Customers bolt their tooling to this moving half of a pneumatic slide. Sizes in mm, slide retracted: x from the middle, y from the fixed body's rear face, z from its base.
- Travel: 30 forward, plus 3 of overrun at either end.
- Two steel rails, 10.5 square, y 4 to 92.5, outer faces x ±21.5, tops z 42.5, on M3 screws at x ±16, y 12, 32, 52, 72. The left one is pushed inward.
- Fixed body: deck z 31 out to x ±29, ledges z 34 beyond; centre rail x ±9.5, top z 42; block x −52 to −31, y 19.5 to 37.5; lug x 33.5 to 48.5, y 72.5 to 91.5, top z 54. Its M6 mounting screws, at x 0, y 24.5 and 64.5, are put in and driven through the table.
- Stops at z 46.5, 1.7 kN: at x −41 a button with 6 mm shank, seat y 42.5; at x 41 an M16 × 1 cartridge, lock face y 19.5.
- Front plate at y 95: M6 at x ±9, ±27, z 50; dowels x ±18.
- Tooling: M6 on a 40 square about y 57.5; 12 mm centring sleeves at x 0, y 37.5 and 77.5; 1,080 N down.
- 1,500 a year.

The rail channel and the outer shape are the same all along the stroke, so this is a 6063-T6 extrusion, milled afterwards. The top lies at z 60, which leaves 17.5 mm of metal over the rails. The load presses the table down onto them, so the M3 screws carry little of it.

The channel is 43.5 mm wide for rails that span 43. The spare 0.5 mm is on the left, where four M4 set screws in the leg push the rail inward. The front two are reached through holes in the wing.

Both rear corners are cut away, to y 42.5 on the left and y 19.5 on the right, which leaves a narrow tail between the stops. The lug runs in a pocket 17 mm wide, 1 mm clear on each side and 1.5 mm above. The pocket begins at y 35: at full overrun that end is at y 68, still short of the lug, and the cartridge keeps 15.5 mm of thread.

The part in CadQuery (millimetres):

```python
"""Table."""

import math
import cadquery as cq

WIDTH = 104
HEIGHT = 60
BEVEL_W, BEVEL_H = 1.5, 2  # long upper edges
LEAD_IN = 0.3  # mouths of holes
DRILL_POINT = 140
REAM_STOCK, REAM_RUN_OUT = 0.2, 0.6  # the drill is this much thinner, and goes this much deeper
TAP_LEAD, TAP_ROOM = 2.5, 1.5  # pitches that the tap runs past the full thread, and the drill past the tap
M4 = (4, 0.7, 3.3)
M6 = (6, 1, 5)
STOP_THREAD = (16, 1, 15)
GRID = 40
GRID_Y = 37.5
GRID_SINK = 0.6
GRID_TAP_L = 10
CENTRING_D, CENTRING_L = 12, 2.6  # H7, for 12 mm centring sleeves
ACCESS_D, ACCESS_Y = 11, 24.5
DOWEL_PRESS = 3.97
DOWEL_HOLE_L = 6
TABLE_Y, TABLE_L = 2, 93
TABLE_END = TABLE_Y + TABLE_L
LEG_Z = 32
WING_Z = 34.5
TAIL_W, KNEE_Z, TAIL_SLOPE = 55.5, 48, 15
SHOULDER_Y = 42.5
BAND_W, BAND_DEPTH, BAND_LINE = 23, 0.4, 0.8  # relieved middle, with a fine vee along each edge
CHANNEL_X, CHANNEL_Z, PRELOAD_GAP = 21.5, 42.5, 0.5
POCKET_W, POCKET_Y, POCKET_Z, POCKET_R = 17, 35, 55.5, 5  # the lug runs in it
PRELOAD_Z = 37.5
PRELOAD_ACCESS_D = 4.3
YOKE_SCREW_X, YOKE_DOWEL_X, YOKE_SCREW_Z = (-27, -9, 9, 27), (-18, 18), 50
YOKE_TAP_L = 12
RAIL_SCREW_X, RAIL_SCREW_Y, RAIL_SCREW_PITCH, RAIL_SCREWS = 16, 12, 20, 4
RAIL_HEAD_D, RAIL_HEAD_L = 6.2, 3.3
RAIL_HOLE_D = 3.4
STOP_X, STOP_Z, STOP_SEAT_Y = 41, 46.5, 19.5
SHANK_D = 6
SHANK_HOLE_L = 7
GRID_ROWS = [GRID_Y, GRID_Y + GRID]
ACCESS_ROWS = [ACCESS_Y, ACCESS_Y + GRID]
RAIL_ROWS = [RAIL_SCREW_Y + k * RAIL_SCREW_PITCH for k in range(RAIL_SCREWS)]
TAIL_TOP_X = TAIL_W / 2 - (HEIGHT - KNEE_Z) * math.tan(math.radians(TAIL_SLOPE))


def point_length(d):
    return d / 2 / math.tan(math.radians(DRILL_POINT / 2))


def tap_depth(thread, full):
    return round(full + TAP_LEAD * thread[1], 1)


def drill_depth(thread, full):
    return math.ceil(10 * (tap_depth(thread, full) + TAP_ROOM * thread[1])) / 10


def half_section(points):
    """A turned shape's half section, from (diameter, z) corners."""
    return cq.Workplane("XZ").polyline([(d / 2, z) for d, z in points]).close()


def stepped_hole(*steps, mouth=LEAD_IN, pointed=False):
    """A hole of (diameter, depth) steps, with a chamfered mouth; pointed if a drill ends it."""
    corners, depth = [(0, 0)], mouth
    if mouth:
        corners.append((steps[0][0] + 2 * mouth, 0))
    for d, end in steps:
        corners += [(d, -depth), (d, -end)]
        depth = end
    corners.append((0, -depth - pointed * point_length(steps[-1][0])))
    return half_section(corners).revolve(360, (0, 0, 0), (0, 1, 0)).val()


def tapped_hole(thread, full, mouth=LEAD_IN):
    return stepped_hole(
        (thread[0], tap_depth(thread, full)), (thread[2], drill_depth(thread, full)), mouth=mouth, pointed=True
    )


def reamed_hole(d, depth):
    return stepped_hole((d, depth), (round(d - REAM_STOCK, 1), depth + REAM_RUN_OUT), pointed=True)


def drill(body, hole, plane, origin, points=((0, 0),)):
    """Cut the hole into the body at points of a plane that faces outwards."""
    holes = cq.Workplane(plane, origin=origin).pushPoints(points).eachpoint(lambda loc: hole.moved(loc), True)
    return body.cut(holes)


def table_outline():
    """The extruded section: x, z."""
    half = [(TAIL_W / 2, LEG_Z), (TAIL_W / 2, WING_Z), (WIDTH / 2, WING_Z), (WIDTH / 2, HEIGHT - BEVEL_H), (WIDTH / 2 - BEVEL_W, HEIGHT),
            ((BAND_W + BAND_LINE) / 2, HEIGHT), (BAND_W / 2, HEIGHT - BAND_LINE), ((BAND_W - BAND_LINE) / 2, HEIGHT - BAND_DEPTH)]
    wall = -CHANNEL_X - PRELOAD_GAP
    return [*half, *[(-x, z) for x, z in half[::-1]], (wall, LEG_Z), (wall, CHANNEL_Z), (CHANNEL_X, CHANNEL_Z), (CHANNEL_X, LEG_Z)]


table = cq.Workplane("XZ", origin=(0, TABLE_Y, 0)).polyline(table_outline()).close().extrude(-TABLE_L)

# The rear corners are cut away for the stops, and leave the tail
for side, shoulder in ((-1, SHOULDER_Y), (1, STOP_SEAT_Y)):
    corner = [(TAIL_W / 2, LEG_Z), (WIDTH, LEG_Z), (WIDTH, HEIGHT), (TAIL_TOP_X, HEIGHT), (TAIL_W / 2, KNEE_Z)]
    table = table.cut(
        cq.Workplane("XZ", origin=(0, shoulder, 0))
        .polyline([(side * x, z) for x, z in corner])
        .close()
        .extrude(shoulder)
    )

# Pocket for the body's lug, thread for the forward stop and seat for the rear stop's button
table = table.cut(
    cq.Workplane("XY", origin=(STOP_X, POCKET_Y, WING_Z))
    .box(POCKET_W, TABLE_L, POCKET_Z - WING_Z, centered=(True, False, False))
    .edges("|Z")
    .fillet(POCKET_R)
)
stop_hole = stepped_hole((STOP_THREAD[0], POCKET_Y + POCKET_R - STOP_SEAT_Y))
table = drill(table, stop_hole, "XZ", (STOP_X, STOP_SEAT_Y, STOP_Z))
table = drill(table, reamed_hole(SHANK_D, SHANK_HOLE_L), "XZ", (-STOP_X, SHOULDER_Y, STOP_Z))

# Top: M6 square, centring recesses, access holes and rail screws
table = drill(
    table, tapped_hole(M6, GRID_TAP_L, mouth=GRID_SINK), "XY", (0, 0, HEIGHT),
    [(x, y) for x in (-GRID / 2, GRID / 2) for y in GRID_ROWS],
)
table = drill(
    table, stepped_hole((CENTRING_D, CENTRING_L)), "XY", (0, 0, HEIGHT - BAND_DEPTH),
    [(0, y) for y in GRID_ROWS],
)
table = drill(
    table, stepped_hole((ACCESS_D, HEIGHT - LEG_Z), mouth=LEAD_IN / 2), "XY", (0, 0, HEIGHT - BAND_DEPTH),
    [(0, y) for y in ACCESS_ROWS],
)
table = (
    table.copyWorkplane(cq.Workplane("XY", origin=(0, 0, HEIGHT)))
    .pushPoints([(side * RAIL_SCREW_X, y) for side in (-1, 1) for y in RAIL_ROWS])
    .cboreHole(RAIL_HOLE_D, RAIL_HEAD_D, RAIL_HEAD_L, HEIGHT - LEG_Z)
)

# Preload screws in the left leg; the front two are reached through the wing
table = drill(
    table, stepped_hole((M4[0], TAIL_W / 2 - CHANNEL_X), mouth=0), "ZY", (-TAIL_W / 2, 0, PRELOAD_Z),
    [(0, y) for y in RAIL_ROWS],
)
table = drill(
    table, stepped_hole((PRELOAD_ACCESS_D, (WIDTH - TAIL_W) / 2), mouth=0), "ZY", (-WIDTH / 2, 0, PRELOAD_Z),
    [(0, y) for y in RAIL_ROWS if y > SHOULDER_Y],
)

# Screws and dowels of the front plate, the yoke
table = drill(
    table, tapped_hole(M6, YOKE_TAP_L), "ZX", (0, TABLE_END, YOKE_SCREW_Z),
    [(0, x) for x in YOKE_SCREW_X],
)
table = drill(
    table, reamed_hole(DOWEL_PRESS, DOWEL_HOLE_L), "ZX", (0, TABLE_END, YOKE_SCREW_Z),
    [(0, x) for x in YOKE_DOWEL_X],
)

result = table
```
